- Locates the battery pack in the middle of a mobile robot. Repair staff lower the pack in by hand from above, without a clear view.
- Pack: 160 × 230 mm, 124 high, 6 kg, on a 4 mm rubber pad. A separate cover holds it down.
- Datum: pack centre, on the base plate. The plate has M4 threads at (±55, ±90).
- Room on the plate: 84 mm to each side, where a rubber edge trim 1.5 mm high begins, and 150 mm to front and rear.
- The pack should find its place from 5 mm off, and then have about 1 mm of play a side.
- Knocks of up to 3 g sideways, about 180 N.
- Dry, indoors. 200 a year.

Blind loading is what shapes this tray. Its walls stand straight for 20 mm and then flare outward at 30 degrees for another 10 mm, which catches a pack that comes down 5 mm off. Inside it measures 162 × 232 mm, so the pack has 1 mm a side.

I cut it from 2 mm 5052 sheet and fold it, flares first and sides after. The corners stay open, which saves welding. The walls end at 83 mm from the middle, just short of the trim, and the flares pass above it.

A 3 g knock puts 180 N on an end wall 152 mm long. Taken 20 mm up, that is 3.6 N·m on 101 mm³, about 36 MPa, so the sheet stays straight. Four 4.5 mm holes in the floor match the plate's threads.

The model, in CadQuery:

```python
"""Battery tray."""

import math
import cadquery as cq

SKIN = 2  # thickness of the tray's sheet; also its inside bend radius
CLEAR = {3: 3.4, 4: 4.5, 5: 5.5, 6: 6.6, 8: 9, 10: 11}


def four(x, y, centre=(0, 0)):
    return [(centre[0] + i * x, centre[1] + j * y) for j in (-1, 1) for i in (-1, 1)]


def turned(points, angle, shift=(0, 0)):
    c, s = math.cos(math.radians(angle)), math.sin(math.radians(angle))
    return [(round(shift[0] + c * x - s * y, 6), round(shift[1] + s * x + c * y, 6)) for x, y in points]


BATTERY = (160, 230, 124)
BATTERY_PLAY = 1
TRAY_H, TRAY_FLARE, TRAY_HOLES = 20, (10, 30), four(55, 90)  # flare: length, degrees; it leads the pack in from 5 off

x, y, bend, half = BATTERY[0] / 2 + BATTERY_PLAY + SKIN, BATTERY[1] / 2 + BATTERY_PLAY + SKIN, 2 * SKIN, SKIN / 2

# the flare's bend takes this much of the sheet's middle line on each side of its corner
reach = (SKIN + half) * math.tan(math.radians(TRAY_FLARE[1] / 2))
flare = turned(
    [(-half, reach), (-half, TRAY_FLARE[0]), (half, TRAY_FLARE[0]), (half, reach)],
    TRAY_FLARE[1],
    (half, TRAY_H),
)


def wall(length):
    """Folded wall, length to each side of the middle, its outside face on the origin."""
    return (
        cq.Workplane("YZ")
        .moveTo(bend + 1, 0)
        .lineTo(bend, 0)
        .tangentArcPoint((0, bend), relative=False)
        .lineTo(0, TRAY_H - reach)
        .tangentArcPoint(flare[0], relative=False)
        .lineTo(*flare[1])
        .lineTo(*flare[2])
        .lineTo(*flare[3])
        .tangentArcPoint((SKIN, TRAY_H - reach), relative=False)
        .lineTo(SKIN, bend)
        .tangentArcPoint((bend, SKIN), relative=False)
        .lineTo(bend + 1, SKIN)
        .close()
        .extrude(length, both=True)
    )


tray = (
    cq.Workplane("XY")
    .rect(2 * (x - bend), 2 * (y - bend))
    .pushPoints(TRAY_HOLES)
    .circle(CLEAR[4] / 2)
    .extrude(SKIN)
)
for length, places in (
    (x, [((0, -y, 0), 0), ((0, y, 0), 180)]),
    (y, [((-x, 0, 0), -90), ((x, 0, 0), 90)]),
):
    side = wall(length - bend - 3)
    for place, angle in places:
        tray = tray.union(side.rotate((0, 0, 0), (0, 0, 1), angle).translate(place))

result = tray
```
